On a shaking field machine, a 9.7 kg lead-acid battery, 129 mm wide, stands in a tray and must be kept down against 300 N. Two upright M6 rods stand at the middle of its width, 128 mm to each side of its centre, just outside a top that is 241 mm long. Measured across the battery from its centre line, the cell caps begin 23 mm to one side and the boot of a live terminal 22 mm to the other; acid mist and rain reach the part, and 30 are needed a year.

There are 45 mm between the cell caps and the terminal's boot, and metal must stay away from both. A strap 24 mm wide on the centre line leaves 11 mm and 10 mm, and the caps can be opened without taking it off.

Pulled down at its ends, the strap bears on the battery's top edges, 7.5 mm inside the rods. Half of 300 N there makes 1.1 N m. On 24 × 3 mm that is 31 N/mm², so 3 mm is ample and a flat plate needs no folded edge.

It is laser-cut from 5052, which stands rain well but not the acid mist: sulphuric acid eats bare aluminium. So it is powder-coated all over, about 0.08 mm thick, after tumbling; the holes then still measure 6.4 mm and pass the M6 rods. The designer of the rods and their nuts is asked for an M6 washer, 12 mm across and 1.6 mm thick, under each nut on the strap, so that tightening doesn't scrape the coat through. The length is 280 mm, with two 6.6 mm holes 256 mm apart for the rods. Corners of 8 mm radius, tumbled after cutting, spare the hands that change the battery.

The model, in OpenSCAD:

```openscad
// Hold-down.

$fn = 96;

CLEAR_6 = 6.6;  // M6 clearance hole, ISO 273
SIDES = [-1, 1];  // the strap's two ends
BATTERY = [129, 238, 165];
TRAY_ROOM = 18;
HOLD_DOWN = [3, 24];
eps = 0.01;

HOLD_ROD_Y = BATTERY[1] / 2 + TRAY_ROOM / 2;

module slab(w, h, r) {
    offset(r) square([w - 2 * r, h - 2 * r], center = true);
}

difference() {
    linear_extrude(HOLD_DOWN[0])
        slab(HOLD_DOWN[1], 2 * HOLD_ROD_Y + HOLD_DOWN[1], 8);

    for (s = SIDES)
        translate([0, s * HOLD_ROD_Y, -eps])
            cylinder(d = CLEAR_6, h = HOLD_DOWN[0] + 2 * eps);  // 6.4 once the strap is powder-coated
}
```
